Design the enclosure that holds the mains controls of a portable blower beside its air duct. Datum: wheel axis, and the housing's floor.

- Housing side: outer face at x 210 when 108 mm up, leaning in 1° toward the floor, with an opening from y -173 to -84 that shows the controls.
- Duct wall: outside radius 188 mm about (7, 10). An 8 mm cable leaves it 17 mm up, at -38°, through a 16 mm grommet.
- Headroom: 113 mm.
- Duplex outlet: body 70 x 33 mm, strap 106.4 mm long with slots 83.3 mm apart.
- Speed switch: 10 mm neck, locating peg 10.5 mm off; its knob is 20 mm across and 16 mm high and must stay inside the housing's side.
- Breaker: 10 mm neck.
- Motor's capacitor: stands on the floor under the box, from x 127 to 163 and y -171 to -134, and is 53 mm high with its boss.
- Cord: leaves upward at (188, -124) in a bushing for a 14 mm hole with flats 12.6 mm apart; pulled with 156 N.
- Splash and drips; wiring must be reachable until the last moment.
- 20,000 a year.

This is a mains enclosure, so it is flame-retardant ABS, injection moulded with 2.5 mm walls.

It is open underneath. The wiring is finished with the box beside the housing; then the box is lowered over it and held by two screws through the floor. A notch in the lower edge straddles the grommet, so the cable needn't be threaded.

The height is 112.5 mm, which lets the outlet's 106.4 mm strap stand upright. The back is hollowed to 189 mm radius to clear the duct.

The knob's part of the panel is sunk 9 mm. On the outer level the knob would stand about 7 mm out of the housing; sunk, it ends about 2 mm inside. A bezel round the panel's sides and top closes the housing's opening but for a gap. Panel and housing lean apart, so it grows from 0.5 mm at the floor to about 2 mm at the top; it leads past the box, not into it.

All panel holes lie along one slide. The cord's hole has flats, so the bushing can't turn. But the bushing is no seal, and the hole faces up, right over the screws on the outlet's side: unsealed, it lets drips that run down the cord reach them. So the bushing's head is bedded in neutral-cure silicone. Once it has snapped in and grips the dry cord, more silicone fills its split and the gap round the cord, which is kept still there until the silicone has set. Four ticks mark off and three speeds.

CAD program (FreeCAD, mm):

```python
"""Control box. x and y run from the wheel's axis; z = 0 is the housing's parting, 108 mm above its floor."""

import FreeCAD as App
import Part
from FreeCAD import Vector
from math import atan2, cos, degrees, radians, sin, sqrt, tan

WALL = 3
DRAFT = 1
RIB_DRAFT = 0.5
PLAY = 0.3
SMALL, LARGE = 4, 4.8  # thread-forming screws
PILOT = {SMALL: 3.2, LARGE: 3.9}
BOSS = {SMALL: 9, LARGE: 10}
BASE = -111
FLOOR = BASE + WALL
SCROLL_AT = (7, 10)
SCROLL_R = 186
LOW_BOSS = 12
PORT_ANGLE = -38
PORT_Z = -91
GROMMET_D = 16
BOX_X, PANEL_X, BOX_LOW, BOX_HIGH, BOX_TOP, BOX_WALL = 120, 200, -177, -80, 4.5, 2.5
SUNK, SUNK_Y = 9, -139  # the part of the panel that keeps the knob inside the shell
BEZEL_LOW, BEZEL_HIGH, BEZEL = -173, -84, 7.5
BOX_EARS = [(116.5, -168), (182, -76.5)]
ENTRY, ENTRY_D, ENTRY_FLATS = (188, -124), 14, 12.6
SOCKET_AT, SWITCH_AT, BREAKER_AT = (-106, -53), (-152, -44, SUNK), (-152, -14, SUNK)  # y, z and depth on the panel
SOCKET_L = 70
SOCKET_W = 33
STRAP_SLOTS = 83.3
RIVET_HOLE = 4.1
NECK_D = 10
PEG = 10.5
STEP = 30
KNOB_D = 20

X, Y, Z = Vector(1, 0, 0), Vector(0, 1, 0), Vector(0, 0, 1)


def edges_at(shapes, z):
    """The edges that lie at height z."""
    return [e for s in shapes for e in s.Edges if abs(e.CenterOfMass.z - z) < 1e-6]


def oblong(length, width, radius):
    """The corners of a rounded rectangle, for tapered()."""
    x, y = length / 2 - radius, width / 2 - radius
    return [(x, y, radius, 0, 90), (-x, y, radius, 90, 180), (-x, -y, radius, 180, 270), (x, -y, radius, 270, 360)]


def tapered(corners, start, end, angle=DRAFT):
    """A solid from height start to height end, which narrows toward end.

    Each corner is an arc: x and y of its centre, its radius (negative if hollow) and the
    directions that the wall faces at its two ends. Straight walls join the corners.
    """
    inset = abs(end - start) * tan(radians(angle))

    def slope(x, y, r, facing):
        out = Vector(cos(radians(facing)), sin(radians(facing)), 0)
        return Part.makeLine(Vector(x, y, start) + out * r, Vector(x, y, end) + out * (r - inset))

    faces = []
    for corner, following in zip(corners, corners[1:] + corners[:1]):
        x, y, r, a, b = corner
        faces.append(slope(x, y, r, min(a, b)).revolve(Vector(x, y, 0), Z, abs(b - a)))
        side = slope(x, y, r, b)
        run = slope(*following[:4]).Vertexes[0].Point - side.Vertexes[0].Point
        if run.Length > 1e-6:
            faces.append(side.extrude(run))
    caps = [Part.Face(Part.Wire(Part.sortEdges(edges_at(faces, z))[0])) for z in (start, end)]
    skin = Part.makeCompound(faces + caps)
    skin.sewShape()
    return Part.Solid(skin.Shells[0])


def frustum(length, width, height, angle):
    """A block with sharp corners that stands centred on z = 0 and narrows upward."""
    x, y, inset = length / 2, width / 2, height * tan(radians(angle))
    wedge = Part.makeWedge(-x, 0, -y, -y + inset, -x + inset, x, height, y, y - inset, x - inset)
    return wedge.rotated(Vector(), X, 90)


def peg(d, start, end, angle=RIB_DRAFT):
    """A round boss or core pin of diameter d at end, which widens toward start."""
    height = abs(end - start)
    root = d / 2 + height * tan(radians(angle))
    return Part.makeCone(root, d / 2, height, Vector(0, 0, start), Vector(0, 0, end - start))


def pilot(d, bottom, mouth):
    """The cored hole for a thread-forming screw."""
    return peg(PILOT[d], bottom, mouth, -RIB_DRAFT)


def on_panel(shape, y, z, sunk=0):
    """Puts a shape on the inner face of the control panel, with z outward and x toward the floor."""
    foot = App.Placement(Vector(PANEL_X - sunk - BOX_WALL, y, FLOOR), App.Rotation(Y, -DRAFT))
    spot = App.Placement(Vector(0, 0, z - FLOOR), App.Rotation(Y, 90))
    shape.Placement = foot * spot * shape.Placement
    return shape


def box_form(t):
    """The control box as a solid, t inside its skin."""
    left, low, high, front, step = BOX_X + t, BOX_LOW + t, BOX_HIGH - t, PANEL_X - t, SUNK_Y + 0.4 * t
    r = 5 - t
    bend = r * tan(radians(45 / 2))

    # the two corners that touch the scroll
    cx, cy = SCROLL_AT
    scroll = SCROLL_R + WALL + t
    x1, y1 = cx + sqrt((scroll + r) ** 2 - (high - r - cy) ** 2), high - r
    x2, y2 = left + r, cy - sqrt((scroll + r) ** 2 - (left + r - cx) ** 2)
    facing1 = degrees(atan2(cy - y1, cx - x1))
    facing2 = degrees(atan2(cy - y2, cx - x2))

    outline = [
        (left + r, low + r, r, 180, 270),
        (front - SUNK - r, low + r, r, 270, 360),
        (front - SUNK + r, step - bend, -r, 0, -45),
        (front - r, step + SUNK + bend, r, -45, 0),
        (front - r, high - r, r, 0, 90),
        (x1, y1, r, 90, facing1),
        (cx, cy, -scroll, facing1, facing2),
        (x2, y2, r, facing2, 180),
    ]
    form = tapered(outline, FLOOR, BOX_TOP - t)
    return form.makeFillet(3 - t, edges_at([form], BOX_TOP - t))


def panel_holes():
    depth = BOX_WALL + 0.6

    def drill(d, x=0):
        return Part.makeCylinder(d / 2, depth, Vector(x, 0, -0.5))

    socket = oblong(SOCKET_L + 2 * PLAY, SOCKET_W + 2 * PLAY, 3)
    return [
        on_panel(tapered(socket, -0.5, depth - 0.5, 0), *SOCKET_AT),
        on_panel(drill(RIVET_HOLE, -STRAP_SLOTS / 2), *SOCKET_AT),
        on_panel(drill(RIVET_HOLE, STRAP_SLOTS / 2), *SOCKET_AT),
        on_panel(drill(NECK_D + PLAY), *SWITCH_AT),
        on_panel(drill(3.1, PEG), *SWITCH_AT),
        on_panel(drill(NECK_D + PLAY), *BREAKER_AT),
    ]


def lead_notch():
    """It straddles the grommet."""
    half = GROMMET_D / 2 + 2
    notch = frustum(9, 2 * half, PORT_Z + half - FLOOR, 3)
    notch = notch.translated(Vector(SCROLL_R + 9 / 2, 0, FLOOR))
    return notch.rotated(Vector(), Z, PORT_ANGLE).translated(Vector(*SCROLL_AT, 0))


def make_bezel():
    """The rim around the panel, open toward the floor; its nominal size is at the panel's inner face."""
    high, half = BOX_TOP - 1 - FLOOR, (BEZEL_HIGH - BEZEL_LOW) / 2 - PLAY
    rim = BOX_WALL + BEZEL
    root, flare = SUNK * tan(radians(DRAFT)), rim * tan(radians(DRAFT))
    outside = frustum(high - 0.5 + 2 * root, 2 * (half + root), SUNK + rim, DRAFT)
    outside = outside.translated(Vector(-(high + 0.5) / 2, 0, -SUNK))
    corners = oblong(high - BOX_WALL + 1 + 2 * flare, 2 * (half - BOX_WALL + flare), 1 + flare)
    opening = tapered(corners, rim, -SUNK).translated(Vector((BOX_WALL - high + 1) / 2, 0, 0))
    return on_panel(outside.cut(opening), (BEZEL_LOW + BEZEL_HIGH) / 2, FLOOR)


def make_control_box():
    box = box_form(0).fuse(make_bezel())
    for x, y in BOX_EARS:
        box = box.fuse(peg(BOSS[SMALL], FLOOR, FLOOR + LOW_BOSS).translated(Vector(x, y, 0)))
        box = box.cut(pilot(SMALL, FLOOR + LOW_BOSS, FLOOR).translated(Vector(x, y, 0)))
    for tool in [box_form(BOX_WALL), *panel_holes(), lead_notch()]:
        box = box.cut(tool)

    # the cord's bushing is sealed here with neutral-cure silicone
    x, y = ENTRY
    relief = Part.makeCylinder(ENTRY_D / 2, BOX_WALL, Vector(x, y, BOX_TOP - BOX_WALL))
    flats = Part.makeBox(
        ENTRY_FLATS, 2 * ENTRY_D, BOX_WALL, Vector(x - ENTRY_FLATS / 2, y - ENTRY_D, BOX_TOP - BOX_WALL)
    )
    box = box.cut(relief.common(flats))

    # ticks for off and three speeds
    for i in range(4):
        tick = Part.makeBox(3, 1, 1, Vector(KNOB_D / 2 + 2.5 - 3 / 2, -0.5, BOX_WALL - 0.5))
        tick = tick.rotated(Vector(), Z, 180 + (i - 1.5) * STEP)
        box = box.cut(on_panel(tick, *SWITCH_AT))
    return box.removeSplitter()


result = make_control_box()
Part.show(result)
```
